Air at up to 8 bar drives this piston both ways through 19 mm in a 125 mm bore, sealed by an X-ring of 3.53 mm cord, to work a gripper's jaws; 400 a year are needed. Heights count from the cover face it lands on when closed: a 25 mm rod ends at 30 mm, held by an M10 screw from below on an 18 mm sealing washer and clocked by a 3 mm pin 9 mm off centre, and a fixed stop for the open end stands at 55 mm. Two springs press down with 3,880 N when open, one 108 mm across in 10 mm wire with its foot at 7 mm, the other 82 mm in 7.5 mm wire at 8.5 mm; the cover is dished 119 mm wide and 4.5 mm deep, air comes in at its rim, and two 5 × 8 mm magnets, 24 mm apart, must face outside switches on the pin's side.

Nearly everything here is round, so the piston is turned from 7075-T6 bar, then milled and anodised.

It lands on a raised ring, 104 mm across inside, so the blow reaches the cover near its edge. Two gaps 12 mm wide let air under the middle for the return stroke. The hub stands 36 mm high and meets the upper stop after exactly 19 mm.

The springs sit in a stepped well with 1 mm of play on each pilot. At the inner seat the web is 8 mm thick: air and springs bend it with about 820 N mm per mm of circumference, or 77 MPa. The outer wall stays full height, for a 4.5 mm seal groove and the magnets' seats.

The rod enters a 6 mm deep socket, and the pin's hole beside the screw keeps the magnets facing their switches. Two blind holes below, 5 and 6 mm, let the assembly press hold the piston the right way round.

CAD program (build123d, mm):

```python
"""Piston. z = 0 at the ring that lands on the base cover; the magnets lie toward +x.
Sizes named _Z count from the gripper's mounting face, 10 mm lower, with the piston closed."""

import math
from build123d import *

CLEARANCE = {3: 3.4, 4: 4.8, 6: 6.6, 10: 11}
DRILL_POINT = 140
CHAMFER = 0.5
PISTON_STROKE, BORE_D, ROD_D = 19, 125, 25
BOSS_Z = 65
SLOT_SPACING = 24
BASE_DISH_Z = 10
BASE_DISH_R = 0.8
PISTON_PLAY, PISTON_RIM_Z, PISTON_TOP_Z, PISTON_SKIRT_D, PISTON_LEAD = 0.3, 16.5, 34.5, 117, 0.8
PISTON_PAD_D, PISTON_PAD_H, AIRWAY_W = 104, 0.5, 12  # it lands on a ring near the base cover's edge; two gaps let the air under
OUTER_FOOT_Z, INNER_FOOT_Z, SEAT_ROOT_R = 17, 18.5, 1  # the springs' seats
HUB_D, HUB_Z, SOCKET_DEPTH = 40, BOSS_Z - PISTON_STROKE, 6
PISTON_GROOVE_D = 119
PISTON_GROOVE_W = 4.5
PISTON_GROOVE_Z = 23
PISTON_CB_D = 19
PISTON_CB_Z = 23
PIN_X = 9
PIN_SEAT_D = 3.5
PIN_SEAT_DEPTH = 4.5
GRIP_HOLES, GRIP_X, GRIP_DEPTH = (5, 6), 20, 8  # two unlike holes in line with the timing pin: the press holds and clocks the piston by them
MAGNET_H = 8
MAGNET_X = 57.5
MAGNET_SEAT_D = 5.1
OUTER_SPRING = (10, 108, 2.25, 103)
INNER_SPRING = (7.5, 82, 2.65, 89.5)
SPRING_PLAY = 1  # a side, on each pilot; the two coils stand 3 apart
OUTER_PILOT_D, INNER_PILOT_D = (outer - 2 * (wire + SPRING_PLAY) for wire, outer, *_ in (OUTER_SPRING, INNER_SPRING))
SPRING_WELL_D = OUTER_SPRING[1] + 2 * SPRING_PLAY
LOW = (Align.CENTER, Align.CENTER, Align.MIN)


def below(x, y, z=0):
    """A place on a face that looks down."""
    return Location((x, y, z), (180, 0, 0))


def point_height(d, angle=DRILL_POINT):
    return d / 2 / math.tan(math.radians(angle / 2))


def hole(*steps, mouth=0, point=DRILL_POINT):
    """Cutter for a hole down from z = 0: steps of (diameter, depth), a chamfered mouth and the drill's point."""
    outline, top = [(0, 0), (steps[0][0] / 2 + mouth, 0)], mouth
    for d, depth in steps:
        outline += [(d / 2, -top), (d / 2, -depth)]
        top = depth
    outline.append((0, -top - (point_height(steps[-1][0], point) if point else 0)))
    return revolved(list(dict.fromkeys(outline)))


def revolved(outline):
    """A solid of revolution about z from (radius, z) corners."""
    return Solid.revolve(Face(Wire.make_polygon([(r, 0, z) for r, z in outline])), 360, Axis.Z)


def cut(cutter, places):
    add([place * cutter for place in places], mode=Mode.SUBTRACT)


def corners(sketch, *points):
    """The corners of a sketch that lie at these points, or at their mirror images in its y axis."""
    return [v for v in sketch.sketch_local.vertices() if any(abs(abs(v.X) - x) + abs(v.Y - y) < 1e-6 for x, y in points)]


r, hub, skirt, pad = (BORE_D - PISTON_PLAY) / 2, HUB_D / 2, PISTON_SKIRT_D / 2, PISTON_PAD_D / 2
web, well, step, pilot = PISTON_PAD_H, SPRING_WELL_D / 2, OUTER_PILOT_D / 2, INNER_PILOT_D / 2
rim, outer, inner, top, crown = (z - BASE_DISH_Z for z in (PISTON_RIM_Z, OUTER_FOOT_Z, INNER_FOOT_Z, PISTON_TOP_Z, HUB_Z))
with BuildPart() as piston:
    with BuildSketch(Plane.XZ) as section:
        Polygon((0, web), (pad, web), (pad, 0), (skirt - CHAMFER, 0), (skirt, CHAMFER), (skirt, rim), (r, rim), (r, top), (well, top), (well, outer),
                (step, outer), (step, inner), (pilot, inner), (pilot, top), (hub, top), (hub, crown), (0, crown), align=None)
        chamfer(corners(section, (r, rim), (well, top), (pilot, top), (hub, crown)), CHAMFER)
        chamfer(corners(section, (r, top)), PISTON_LEAD)
        fillet(corners(section, (well, outer), (step, outer), (pilot, inner)), SEAT_ROOT_R)
        fillet(corners(section, (skirt, rim)), BASE_DISH_R)
        with Locations((PISTON_GROOVE_D / 2, PISTON_GROOVE_Z - BASE_DISH_Z)):
            Rectangle(r, PISTON_GROOVE_W, align=(Align.MIN, Align.CENTER), mode=Mode.SUBTRACT)
    revolve(axis=Axis.Z)
    Box(BORE_D, AIRWAY_W, web, align=LOW, mode=Mode.SUBTRACT)

    cut(hole((ROD_D, SOCKET_DEPTH), (CLEARANCE[10], crown), mouth=CHAMFER, point=0), [Pos(0, 0, crown)])
    cut(hole((PISTON_CB_D, PISTON_CB_Z - BASE_DISH_Z), point=0), [below(0, 0)])
    cut(hole((MAGNET_SEAT_D, MAGNET_H), point=0), [Pos(MAGNET_X, s * SLOT_SPACING / 2, top) for s in (-1, 1)])
    cut(hole((PIN_SEAT_D, PIN_SEAT_DEPTH), mouth=CHAMFER), [Pos(PIN_X, 0, crown - SOCKET_DEPTH)])
    for d, x in zip(GRIP_HOLES, (GRIP_X, -GRIP_X)):
        cut(hole((d, GRIP_DEPTH), mouth=CHAMFER), [below(x, 0, web)])

result = piston.part
```
